Two 3 mm plastic half shells form a robot's torso. This piece keeps them flush along the upper right seam, and lets the back half come off for repair. Datum: the robot's axis at the floor; y rearward.

- The seam is at y 0, at the right flank, with 0.3 mm missing from each half.
- Outer surface: radius 150 up to 860 high, then an oval, 153 to the side at 980 and 148 at 1,070.
- The piece stays on the front half; the back half slides on from behind.
- Two M4 screws hold the back half from outside, square to the wall, 20° behind the flank, at 820 and 975 high.
- Two M6 screws inside, at y 15, 945 and 1,005 high, hold the screen and are driven from the side past this piece.
- The right upper arm hangs about 5 mm outside the shell at those heights, and covers y 15. It is fitted after the back half, and unbolts from above.
- It carries a share of the 2 kg back half.
- 100 a year.

The shells curve both ways above 860 mm, so a bent strip would not follow them. Printed in PA12, the strip takes its outer face from the shell's inside, 0.15 mm off. In front of the seam that gap is the glue line, and behind it the sliding clearance.

The strip is 4 mm thick and runs from 702 to 1,028 mm. It reaches 18 mm forward for the bond and 14 mm back to guide the other half.

The screws sit farther round than that, so two rounded lugs, 30 mm high, reach back to them. Each has a 12 mm boss, square to the wall, with a 5 mm hole for a pressed-in M4 insert, because bare nylon threads would wear with repeated opening.

Two 16 mm round cuts at y 15 clear the M6 screws and their driver. With the back half and the right arm off, a driver reaches them from the side while the strip stays bonded.

The model, in CadQuery:

```python
"""Right upper lap."""

import math
import cadquery as cq

BOND = 0.15  # glue line
FAR = 800  # length of a cut that goes through everything
WALL = 3
BODY = [(272, 90), (279, 135), (283, 190), (280, 245), (270, 300), (249, 360), (216, 420), (184, 480), (160, 540), (150, 620)]  # radius, height
WAIST_R = BODY[-1][0]
CHEST = [(920, 151, -147, 150), (980, 153, -139, 149), (1030, 153, -128, 145), (1070, 148, -118, 137), (1105, 130, -108, 122), (1130, 106, -100, 104), (1150, 74, -77, 77)]  # height, half width, front, back
WAIST_TOP = 860
TORSO_PLAY, TORSO_PLAY_Z = 1.8, 450  # the torso is this much slimmer than BODY up to this height; the difference fades out towards the waist
LAP, LAP_T, LAP_LUG, LAP_ANGLE, LAP_BOSS = (-18, 14), 4, 30, 20, (12, 10)  # strips behind the seams: from y to y; their lugs take screws this far round from the flank
TORSO_LAPS = {"upper": ((702, 1028), (820, 975))}  # from z to z, and the heights of the screws
CHEEK_Z = 975
CHEEK_BOLTS = 60
CHEEK_NOTCH = 16
UPRIGHT_Y = 15


def body_line():
    return cq.Edge.makeSpline([cq.Vector(*p) for p in BODY], tangents=[cq.Vector(0.18, 1).normalized(), cq.Vector(0, 1)])


def oval(z, half, low, high):
    """A closed section, widest at y = 0."""
    points = []
    for a in range(0, 360, 15):
        c, s = math.cos(math.radians(a)), math.sin(math.radians(a))
        points.append(cq.Vector(half * c, (high if s > 0 else -low) * s, z))
    return points


def lofted(sections):
    return cq.Solid.makeLoft([cq.Wire.assembleEdges([cq.Edge.makeSpline(points, periodic=True, parameters=list(range(len(points) + 1)))]) for points in sections])


def skin_of(form):
    return max(form.Faces(), key=lambda face: face.Area())


def parallel(form, inset):
    """A loft at an even distance inside another; its ends stay flat."""
    skin = skin_of(form)
    u0, u1, v0, v1 = skin._uvBounds()
    sections = []
    for v in range(37):
        section = []
        for u in range(24):
            normal, point = skin.normalAt(u0 + (u1 - u0) * u / 24, v0 + (v1 - v0) * v / 36)
            section.append(point - normal.normalized() * inset)
        sections.append(section)
    for end in (0, -1):
        level = sum(p.z for p in sections[end]) / 24
        sections[end] = [cq.Vector(p.x, p.y, level) for p in sections[end]]
    return lofted(sections)


def torso():
    """From the wide foot, through the round waist, to the flatter chest and the shoulders."""
    fade = lambda z: math.cos(math.pi / 2 * max(z - TORSO_PLAY_Z, 0) / (BODY[-1][1] - TORSO_PLAY_Z)) ** 2
    line = body_line()
    flare = [(p.x - TORSO_PLAY * fade(p.y), p.y) for p in (line.positionAt(k / 18) for k in range(7, 19))]
    rows = [(z, r, -r, r) for r, z in flare] + [(z, WAIST_R, -WAIST_R, WAIST_R) for z in range(BODY[-1][1] + 40, WAIST_TOP + 1, 40)] + CHEST
    return lofted([oval(*row) for row in rows])


def seat_on(form, z):
    """Where a screw that goes into a lap bears on the outside of a form; z points outward."""
    way = cq.Vector(math.cos(math.radians(LAP_ANGLE)), math.sin(math.radians(LAP_ANGLE)), 0)
    start = cq.Vector(0, 0, z)
    inside = cq.Edge.makeLine(start, start + way * FAR).intersect(form)
    point = max((v.Center() for v in inside.Vertices()), key=lambda p: p.dot(way))
    return cq.Plane(origin=point, normal=skin_of(form).normalAt(point))


def rounded_bar(y, z, width, height, radius):
    """A bar along x with rounded corners, centred on y and z."""
    return cq.Workplane("YZ", origin=(0, y, z)).rect(width, height).extrude(FAR).edges("|X").fillet(radius)


def lap(room, inner, heights, seats):
    """A strip inside the left seam. It is bonded to the front half; the rear half slides over it and is screwed to inserts in its lugs."""
    strip = rounded_bar(sum(LAP) / 2, sum(heights) / 2, LAP[1] - LAP[0], heights[1] - heights[0], 3)
    for seat in seats:
        reach = seat.origin.y + LAP_BOSS[1]
        strip = strip.union(rounded_bar(reach / 2, seat.origin.z, reach, LAP_LUG, 8))
    strip = strip.cut(inner)
    for seat in seats:
        strip = strip.union(cq.Workplane(seat).workplane(offset=-WALL - 1).circle(LAP_BOSS[0] / 2).extrude(-(LAP_BOSS[1] - 1)))
    strip = strip.intersect(room)
    for seat in seats:
        strip = strip.cut(cq.Workplane(seat).circle(5 / 2).extrude(-(WALL + 2 * LAP_BOSS[1])))
    return strip


def make_left_upper_lap():
    heights, screws = TORSO_LAPS["upper"]
    form = torso()
    strip = lap(parallel(form, WALL + BOND), parallel(form, WALL + BOND + LAP_T), heights, [seat_on(form, z) for z in screws])
    notches = (
        cq.Workplane("YZ")
        .pushPoints([(UPRIGHT_Y, CHEEK_Z - CHEEK_BOLTS / 2), (UPRIGHT_Y, CHEEK_Z + CHEEK_BOLTS / 2)])
        .circle(CHEEK_NOTCH / 2)
        .extrude(FAR)
    )
    return strip.cut(notches)  # way for the screen's screws and their driver


left = make_left_upper_lap()

result = left.mirror("YZ")
```
